The table of a stone saw slides on shoes in an oiled steel way. This part is the replaceable sliding face under a flat shoe.

- Shoe sole: 280 x 40 mm, cast iron. Datum: its middle, x along the travel.
- Three M8 socket screws, heads 13 across, are reached through the sole at x = -110, 0 and 110.
- Oil leaves the sole at x = 55, 11.5 to each side of the middle line.
- Way: a C45 steel trough 44 wide, with butt joints every 1760 mm.
- The sliding face must lie 4 mm below the sole.
- Load 8 kN, 13 kN with a stone on edge along one side, and up to 16 kN while a stone is set down; speed 8.4 m/min, reversing.
- Traces of water and grit get past the wipers.
- It may wear 0.8 mm and must be changeable with hand tools.
- 180 a year.

Low friction with scarce oil and some grit points to bronze-filled PTFE, cut from 4 mm strip to the sole's 280 x 40. After all openings about 9,800 mm² bears, so 16 kN gives 1.6 MPa.

PTFE is hard to glue and the liner must be changeable, so eight M4 countersunk screws hold it, in two rows at x = ±40 and ±120. The countersinks are 10.6 wide, which sinks the heads 0.8 mm. They stay off the steel until the allowed wear is used up.

A cross slot, 4 wide and 34 long, lies over both oil holes at x = 55 and spreads the oil. It stops 3 mm short of each edge, so the oil isn't lost sideways. Three 15 mm holes let the shoe's own screws be reached with the liner in place.

Both ends have a 1 mm chamfer on the sliding face. It draws oil in and lifts the liner over the way's joints.

The part in CadQuery (millimetres):

```python
"""Flat liner."""

import cadquery as cq


def both(offset, centre=0):
    return centre - offset, centre + offset


def row(count, pitch, centre=0):
    return [centre + pitch * (k - (count - 1) / 2) for k in range(count)]


CLEAR = {3: 3.4, 4: 4.5, 5: 5.5, 6: 6.6, 8: 9, 10: 11, 12: 13.5, 16: 17.5}
COUNTERBORE = {8: (15, 9), 10: (18, 11), 12: (20, 13)}
SUNK_HEAD = 2.24
LEAD_IN = 1
SHOE_LENGTH = 280
SHOE_WIDTH = 40
SHOE_HOLES = [(x, 0) for x in row(3, 110)]
LINER, LINER_Y, LINER_SLOT = 4, 11.5, 4
LINER_SCREW = 4
LINER_SCREW_X = row(4, 80)
LINER_WEAR = 0.8
SHOE_OIL_PORT = (55, -SHOE_WIDTH / 2, -5)
LINER_SINK = SUNK_HEAD * LINER_SCREW + 2 * LINER_WEAR


def make_liner():
    """Its z = 0 lies on the shoe; the slot spreads the oil, and the chamfers lead it over the joints of the way"""
    return (
        cq.Workplane("XY")
        .box(SHOE_LENGTH, SHOE_WIDTH, LINER, centered=(True, True, False))
        .edges("|Y and >Z")
        .chamfer(LEAD_IN)
        .faces(">Z")
        .workplane(origin=(SHOE_OIL_PORT[0], 0, LINER))
        .slot2D(SHOE_WIDTH - 6, LINER_SLOT, 90)
        .cutThruAll()
        .faces(">Z")
        .workplane(origin=(0, 0, LINER))
        .pushPoints(SHOE_HOLES)
        .hole(COUNTERBORE[8][0])
        .faces(">Z")
        .workplane(origin=(0, 0, LINER))
        .pushPoints([(x, y) for x in LINER_SCREW_X for y in both(LINER_Y)])
        .cskHole(CLEAR[LINER_SCREW], LINER_SINK, 90)
    )


result = make_liner()
```
